The pinion for a 15,000 rpm servo motor has to stay on its shaft for life. The shaft is 1.5 mm, with eight straight knurl ridges that stand 1.6 mm across over 1.4 mm of length. Taking the motor's front face as zero, the knurl runs from 1.7 to 3.1 mm, the shaft ends at 3.4 mm and the motor's fixed boss reaches 1.2 mm.

It drives an acetal wheel at 9 mm centres: 50 teeth, module 0.3, 25 degrees, shift -0.15, lying between 1.5 and 2.5 mm. The reduction is 5:1. Motor torque is 3.9 mN m, or 4.7 if the current limit fails.

The motor is fitted with the pinion already on it, through a 4.5 mm hole. Plan for 50,000 a year.

The ratio gives ten teeth at module 0.3. They are shifted outward by 0.15 to match the wheel, which makes the pinion 3.7 mm across. That passes the 4.5 mm hole with 0.4 mm all round.

I turn and hob it from free-cutting brass. The wall between bore and tooth root is only 0.4 mm, and brass can yield a little where the knurl bites; a moulded plastic pinion would creep and come loose.

The bore is 1.5 mm and may come out up to 0.04 larger. The 1.6 mm knurl still bites at least 0.06 mm across, so the joint holds by shape as well as by friction. A lead-in at the motor end starts it straight.

At 2 mm long, it covers the whole knurl, ends level with the shaft and stays 0.2 mm clear of the motor's boss. The wheel's 1 mm face lies wholly within it.

The part in CadQuery (millimetres):

```python
"""Motor pinion. Its axis is Z, and z = 0 lies 2.2 mm beyond the motor's front face, toward the shaft's end."""

import math
import cadquery as cq

COVER_H = 13.8
PRESSURE_ANGLE = 25
# module, count, shift, thinning, addendum, dedendum, root
PINION_1 = (0.3, 10, 0.15, 0.01, 1, 1.25, 0.25)  # brass
PINION_Z = (-0.8, 1.2)
RELIEF = 0.2
MOTOR_SHAFT_D = 1.5


def polar(radius, angle):
    return radius * math.cos(angle), radius * math.sin(angle)


def turned(*points):
    """The half section through (radius, height) points, to revolve about Z."""
    return cq.Workplane("XZ").polyline(points).close()


def tooth_outline(teeth, z, phase=0):
    """Involute teeth with round roots at height z; the first tooth stands phase pitches from +X."""
    module, count, shift, thinning, addendum, dedendum, root = teeth
    pitch_r, alpha, step = module * count / 2, math.radians(PRESSURE_ANGLE), 2 * math.pi / count
    base_r, tip_r, root_r = pitch_r * math.cos(alpha), pitch_r + module * (addendum + shift), pitch_r - module * (dedendum - shift)
    on_base = (math.pi / 2 + 2 * shift * math.tan(alpha) - thinning / module) / count + math.tan(alpha) - alpha
    foot, tip = (math.sqrt((r / base_r) ** 2 - 1) for r in (max(base_r, root_r + root * module), tip_r))
    parts = 4 if count < 30 else 2  # a flank is two arcs where it curves much, else one
    rolls = [math.sqrt(foot**2 + (tip**2 - foot**2) * (k / parts) ** 1.3) for k in range(parts + 1)]
    flank = [(base_r * math.hypot(1, roll), on_base - roll + math.atan(roll)) for roll in rolls]
    stations = [*[(r, -a) for r, a in flank], (tip_r, 0), *flank[::-1], (root_r, step / 2), (flank[0][0], step - flank[0][1])]
    outline = cq.Workplane("XY", origin=(0, 0, z)).moveTo(*polar(stations[0][0], phase * step + stations[0][1]))
    for k in range(count):
        points = [polar(r, (k + phase) * step + a) for r, a in stations]
        for i in range(0, len(points) - 1, 2):
            outline = outline.threePointArc(points[i + 1], points[i + 2])
    return outline.close()


def gear_bore(d, z):
    """The bore of a gear, with a lead-in for the shaft in its face at height z, which looks down."""
    section = turned((0, z), (d / 2 + RELIEF, z), (d / 2, z + RELIEF), (d / 2, COVER_H), (0, COVER_H))
    return section.revolve(360, (0, 0, 0), (0, 1, 0))


gear = (
    tooth_outline(PINION_1, PINION_Z[0])
    .extrude(PINION_Z[1] - PINION_Z[0])
    .cut(gear_bore(MOTOR_SHAFT_D, PINION_Z[0]))
)

result = gear
```
